Under the table of a laser cutter, a cross member 100 wide runs between two slag drawers, and hot slag that falls on it has to end up in one drawer or the other. With the datum at the front edge of the member's top, y to the rear: the drawers' end walls have their inner faces at y -134 and y 284, with rims 251 below the datum, and the drawers slide out sideways underneath; the hopper's side walls stand 1394 apart and can be welded to. Sparks and the spent laser beam strike the piece all day, and 40 are needed a year.

What is needed is a roof with two slopes. It is a single S235 sheet, 3 thick and 1394 long, which just fills the space between the hopper's walls. Four folds shape it, and it is welded to the walls and to the member.

The flat top is 110 wide, so it covers the member with 5 to spare on each side. From there the front slope falls at 56 degrees and the rear one at 47. They differ because the member doesn't stand midway between the drawers. Both are steep enough for loose slag to slide.

Each slope ends in an upright lip, 48 high. The lips stand 2 inside the drawers' end walls, so slag drops into the pan and not on the rim. They stop 8 above the rims, and the drawers pass freely when they are pulled out.

The model, in OpenSCAD:

```openscad
// Middle chute.

$fn = 96;

GIRDER = [200, 300, 12];
GIRDER_X = 980;
INNER_X = GIRDER_X - GIRDER[0] / 2;
LEG_YS = [130, 1680, 3230, 4080];
CROSS = [100, 200, 8];
FRAME_LOW = 200;
CROSS_TOP = FRAME_LOW + CROSS[1];
DUCT_W = 180;
DUCT_T = 3;
DUCT_X = INNER_X - DUCT_W;
CHUTE_T = 3;
CHUTE_HALF = DUCT_X - DUCT_T;
HOPPER_LOW = 205;
SKIRT_LOW = 157;
DRAWER = [1800, 1138, 80];
DRAWER_YS = [980, 2530];

CHUTE_LIPS = [
    DRAWER_YS[0] + DRAWER[1] / 2 - 5 - LEG_YS[1],
    DRAWER_YS[0] - DRAWER[1] / 2 + 5 - LEG_YS[0]
];
CHUTE_LOW = SKIRT_LOW - CROSS_TOP;
CHUTE_FRONT = [
    [CHUTE_LIPS[0], CHUTE_LOW],
    [CHUTE_LIPS[0], HOPPER_LOW - CROSS_TOP],
    [-5, 0]
];
CHUTE_BACK = [
    [105, 0],
    [CHUTE_LIPS[1], HOPPER_LOW - CROSS_TOP],
    [CHUTE_LIPS[1], CHUTE_LOW]
];
points = concat(CHUTE_FRONT, CHUTE_BACK);

// The space under the roof, carried on below the lips.
module under() {
    spare = 10 * CHUTE_T;
    polygon(concat(
        [[CHUTE_LIPS[0], CHUTE_LOW - spare]],
        points,
        [[CHUTE_LIPS[1], CHUTE_LOW - spare]]
    ));
}

// The section of the folded sheet: its inner face follows the points; the inside radius is t.
module folded(t) {
    difference() {
        offset(r = 2 * t) offset(delta = -t) under();
        offset(r = t) offset(delta = -t) under();
        // trim the lips level
        translate([CHUTE_LIPS[0] - 10 * t, CHUTE_LOW - 20 * t])
            square([CHUTE_LIPS[1] - CHUTE_LIPS[0] + 20 * t, 20 * t]);
    }
}

rotate([90, 0, 90])
    linear_extrude(height = 2 * CHUTE_HALF, center = true)
        folded(CHUTE_T);
```
